Two bolts clamp a 10 mm polyethylene wall to a metal rail in a combat robot, and their force must not sink into the soft plastic. The upper bolt is an M5 that presses through a spacer 8 mm across; the lower, 15 mm below it, is an M6 with a head 10 mm across. Each is tightened to 1 N m. The wall's rear edge lies 8 mm behind the line of the bolts, and a window in the wall opens 12 mm ahead of it. Vibration and blows are constant. Provide six a year.

At 1 N m the M5 pulls with about 1 / (0.2 × 0.005) = 1,000 N and the M6 with 830 N. Under the spacer alone, the M5 would press on the plastic with 1,000 / 26 = 38 MPa, more than polyethylene bears.

One plate under both bolts spreads their 1,830 N over some 380 mm², or 5 MPa. It is 15 mm wide, which stays 0.5 mm inside the wall's rear edge, and 30 mm high, so it reaches 7.5 mm past each bolt.

I laser-cut it from 2 mm 6061 sheet and tumble it. The corners have 4 mm radii, so they do not dig in. The two holes differ, 5.5 and 6.6 mm, and show which way up it goes.

CAD program (build123d, mm):

```python
"""Rib plate, in side view: X forward, Y up.

The origin lies 58 mm behind the line of the bolts and 32.5 mm below the lower one.
"""

from build123d import *

CLEARANCE = {3: 3.4, 4: 4.5, 5: 5.5, 6: 6.6, 8: 9}
PAD_T = 2
STRETCH_BOLT, RIB_BOLT = (58, 47.5), (58, 32.5)
RIB_PLATE = (15, 30)  # spreads both bolts' force over the soft rib

with BuildPart() as plate:
    with BuildSketch():
        with Locations((Vector(STRETCH_BOLT) + Vector(RIB_BOLT)) / 2):
            RectangleRounded(*RIB_PLATE, 4)
        for at, size in ((STRETCH_BOLT, 5), (RIB_BOLT, 6)):
            with Locations(at):
                Circle(CLEARANCE[size] / 2, mode=Mode.SUBTRACT)
    extrude(amount=PAD_T)

result = plate.part
```
